- Goes through a plastic tank's mounting lug, so the bolt can be tight without crushing the plastic.
- Datum: the lug's underside, on the bolt's axis.
- Lug: HDPE, 32 mm thick. Its moulded hole is 8.4 mm at the narrowest, 7 mm up, and widens at 3° a side toward both faces. Its position scatters by some tenths.
- Below: M4 bolt with a 12 mm washer, pulling 1.5 kN.
- Above: a metal post, 8.6 mm across, whose end face stands 1 mm over the lug.
- Tank load: 44 N a lug in a hard landing.
- 480 a year, wetted by spray.

HDPE creeps under a tight bolt, so the clamping force must pass through metal. The sleeve is 32 mm long under its flange, exactly the lug's thickness, and the washer meets its end.

It is turned from 6061-T6 bar. A 6.5 mm outside and 4.3 mm bore leave 18.7 mm² of metal, which carries 1.5 kN at 80 MPa; the chamfered end, with 11 mm², sees 136 MPa. In the narrowest part of the hole the sleeve can shift 0.95 mm each way, and this takes up the moulding's scatter.

The flange is 1 mm thick to fill the gap below the post. It is 14 mm across because the hole's mouth has widened to 11 mm there, and it still covers the mouth when the sleeve lies to one side. It also holds the sleeve in the tank before the bolt goes in. The lower end is chamfered 0.4 mm.

CAD program (CadQuery, mm):

```python
"""Lug sleeve. It hangs in the tank by its flange."""

import cadquery as cq

LEAD_IN = 0.4  # chamfer on sleeves
TANK_H = 115
LUG_Z = 83
LUG_SLEEVE = 6.5
LUG_BORE = 4.3
LUG_FLANGE = (14, 1)

LUG_L = TANK_H - LUG_Z

flange_d, flange_t = LUG_FLANGE

sleeve = (
    cq.Workplane("XY")
    .circle(LUG_SLEEVE / 2)
    .extrude(LUG_L)
    .faces("<Z")
    .edges()
    .chamfer(LEAD_IN)
    .faces(">Z")
    .workplane()
    .circle(flange_d / 2)
    .extrude(flange_t)
    .faces(">Z")
    .workplane()
    .hole(LUG_BORE)
)

result = sleeve
```
